Someone climbing onto a machine's roof needs a firm hold. Design the handrail beside the top of the ladder. Measure x from the front of the house; the roof ends at x = 2,667.
- The roof is 3 mm sheet. Under it runs a steel tube 50 wide, centred 940 from the middle, and the feet must stand above that tube.
- Feet may stand between x = 1,950 and 2,600, but a door hinge takes x = 2,346 to 2,446.
- The grip lies 250 to 320 above the roof, with room for a gloved hand and at least 350 of straight bar.
- It must bear 1 kN in any direction, anywhere along the grip.
- No sharp ends or corners. Rain stands on the roof.
- 60 a year.

One tube bent into a hoop gives two feet and a grip without a joint or an open end in reach. I use 32 x 2 mm mild steel tube, which a gloved hand closes round easily.

The feet are 510 apart, so they can stand at x = 1,990 and 2,500, on either side of the hinge and both above the roof's tube. The grip's centre is 290 up. Two bends of 64 mm, twice the tube's diameter, leave 382 mm of straight bar.

The worst pull is sideways at one corner. If a single leg took all of it, 1 kN × 290 mm on 1,331 mm³ would make 218 MPa, just under the yield of 235. Pulled in the middle, each leg sees 109 MPa.

The ends are cut square for welding to the roof.

The part in CadQuery (millimetres):

```python
"""High handrail. x = 0 is the middle of its front foot, 1990 from the front of the house; z = 0 is the top of the roof."""

import cadquery as cq

HANDRAILS = ((1990, -930, 510, 290), (2130, -560, 260, 150))  # x, y, span and height; the second is a lower handrail, which isn't built here
HANDRAIL_D = 32
HANDRAIL_WALL = 2
HANDRAIL_R = 64


def handrail(k):
    _, _, span, high = HANDRAILS[k]
    d, r = HANDRAIL_D, HANDRAIL_R
    path = (
        cq.Workplane("XZ")
        .lineTo(0, high - r)
        .tangentArcPoint((r, high), relative=False)
        .lineTo(span - r, high)
        .tangentArcPoint((span, high - r), relative=False)
        .lineTo(span, 0)
    )
    return cq.Workplane("XY").circle(d / 2).circle(d / 2 - HANDRAIL_WALL).sweep(path)


result = handrail(0)
```
